Twelve M16 screws of class 12.9 hold a robot's elbow reducer to an aluminium casing. Each is tightened to about 120 kN, which its 24 mm head would press straight into the soft metal. I need something under the heads to prevent that.

The screws stand on a 190 mm circle in three groups of four, 17° apart within a group; the groups are centred 120° apart. The heads sit in a round recess 232 mm across. Its flat floor lies 23 mm below a disc that closes it, and the heads are 16 mm high. A motor gear with a 50 mm hub passes through the middle. The reducer's grease reaches the place, and nothing moves against the part. We build 1,500 robots a year, with one such joint each.

A head bears on only 212 mm² round its 17.5 mm hole: 120,000 / 212 = 566 MPa, too much for cast aluminium. One common steel ring spreads this, and it is quicker to place than twelve washers.

The recess sets the thickness. 6 mm of ring and 16 mm of head leave 1 mm below the closing disc. Spreading at 45°, the load reaches a width of 36 mm under each head. Allowing for overlap between neighbours, the pressure falls to about a third.

The ring runs from 150 to 230 mm diameter, which is 8 mm beyond the heads on both sides and 1 mm clear of the recess all round. The middle stays open for the motor gear.

S355 plate is strong enough and cuts cleanly. The laser makes the outline and all twelve holes in one go, and no face needs machining.

CAD program (build123d, mm):

```python
"""Pressure ring."""

import math
from collections import namedtuple
from build123d import *

def polar(r, angle):
    return r * math.cos(math.radians(angle)), r * math.sin(math.radians(angle))


def circle_of(count, pcd, start=0):
    return tuple(polar(pcd / 2, start + 360 * k / count) for k in range(count))


def clusters(each, pcd, step):
    """Three groups of bolts, between a reducer's three crankshafts."""
    return tuple(polar(pcd / 2, middle + step * (k - (each - 1) / 2)) for middle in (60, 180, 300) for k in range(each))


Bearing = namedtuple("Bearing", "bore d width")
Reducer = namedtuple("Reducer", "flange case carrier race spigot bore flange_z plate disc length pins pin_circle pin throw "
                                "cam journal m sun crank face case_bolts case_m case_tapped bolts bolt_m through dowel_circle bearing")
CLEAR = {3: 3.4, 4: 4.5, 5: 5.5, 6: 6.6, 8: 9, 10: 11, 12: 13.5, 16: 17.5}
ARM_RV = Reducer(325, 284, 236, 266, 80, 56, (30, 68), 44, 17, 104, 52, 252, 8, 1.6, 50, 30, 1.5, 18, 72, 16,
                 circle_of(16, 304, 11.25), 12, True, clusters(4, 190, 17), 16, False, 190, None)
PRESSURE_RING = Bearing(150, 230, 6)


def rod(d, start, end, plane=Plane.XY, at=(0, 0)):
    return Solid.make_cylinder(d / 2, end - start, Plane(plane.from_local_coords((*at, start)), plane.x_dir, plane.z_dir))


def pierce(points, d, plane=Plane.XY, depth=30):
    add([rod(d, -depth, depth, plane, at) for at in points], mode=Mode.SUBTRACT)


size = PRESSURE_RING
holes = ARM_RV.bolts
d = CLEAR[16]

with BuildPart() as part:
    with BuildSketch():
        Circle(size.d / 2)
        Circle(size.bore / 2, mode=Mode.SUBTRACT)
    extrude(amount=size.width)
    pierce(holes, d)

result = part.part
```
